The plastic tail shell of an ocean glider is fastened at its rear end to a central aluminium tube, through this piece. The tube is 32 mm across and has a groove 4.4 mm wide and 0.5 mm deep, centred 9 mm ahead of its aft end. The shell's end wall is 3 mm thick, flush with the tube's end, and has two holes for 10-32 screws, 22.5 mm to each side of the axis; the screws reach 12 mm past the wall. Inside, the shell is 61 mm across, with a 3 mm radius in the corner at the end wall. If the crew lifts the tail by the shell, 250 N act sideways. Right above the piece lies a drop weight, 30 mm across and centred 36 mm above the tube's axis, which must be free to slide out aft in an emergency. Everything here is flooded with sea water, and we need 60 a year.

The piece has to carry two screws to the tube and stay where it is when the shell is off. I mill it from 6061 plate, the same metal as the tube, so the two do not corrode each other.

The thickness follows from the groove. Its centre lies 6 mm ahead of the end wall, so a 12 mm plate puts the set screw in mid-thickness with its rear face against the wall, and gives the shell's screws full thread.

A 32.2 mm hole slides over the tube. Two ears carry the 10-32 threads, with 4 mm of metal towards the tube; they end 27 mm out and just clear the shell's rounded corner. Sideways load goes straight into the tube, 125 N from each screw. A foot below gives the M4 set screw 6 mm of thread, and its tip in the groove stops the bar from sliding. Above, the bar ends 19 mm from the axis, 2 mm under the drop weight.

The part in CadQuery (millimetres):

```python
"""Crossbar. z runs aft along the tube's axis from the bar's front face, 15 mm ahead of the tube's aft end; y is up."""

import cadquery as cq

UNF10 = 4.83  # major diameter of 10-32


def mirrored(half):
    """A whole outline from its starboard half."""
    return [*half, *[(-p[0], *p[1:]) for p in reversed(half)]]


def plate(points, thickness):
    """A polygon; a third number rounds that corner."""
    piece = cq.Workplane("XY").polyline([p[:2] for p in points]).close().extrude(thickness)
    for x, y, radius in points:
        piece = piece.edges(cq.selectors.NearestToPointSelector((x, y, thickness / 2))).fillet(radius)
    return piece


TUBE_D = 32
COWL_BOLTS = [(22.5, 0), (-22.5, 0)]
CROSSBAR_T, CROSSBAR_FOOT = 12, -22
CROSSBAR_OUTLINE = mirrored([(6, CROSSBAR_FOOT, 3), (16, -14, 8), (19.5, -5.5, 3), (27, -5, 4), (27, 5, 4), (19.5, 5.5, 3), (16.5, 13, 8), (7, 19, 8)])
CROSSBAR_HOLES = (
    cq.Workplane("XY")
    .circle((TUBE_D + 0.2) / 2)
    .pushPoints(COWL_BOLTS)
    .circle(UNF10 / 2)
    .extrude(CROSSBAR_T)
)
CROSSBAR_SET = cq.Workplane("XZ", origin=(0, CROSSBAR_FOOT, CROSSBAR_T / 2)).circle(4 / 2).extrude(-8)

result = plate(CROSSBAR_OUTLINE, CROSSBAR_T).cut(CROSSBAR_HOLES).cut(CROSSBAR_SET)
```
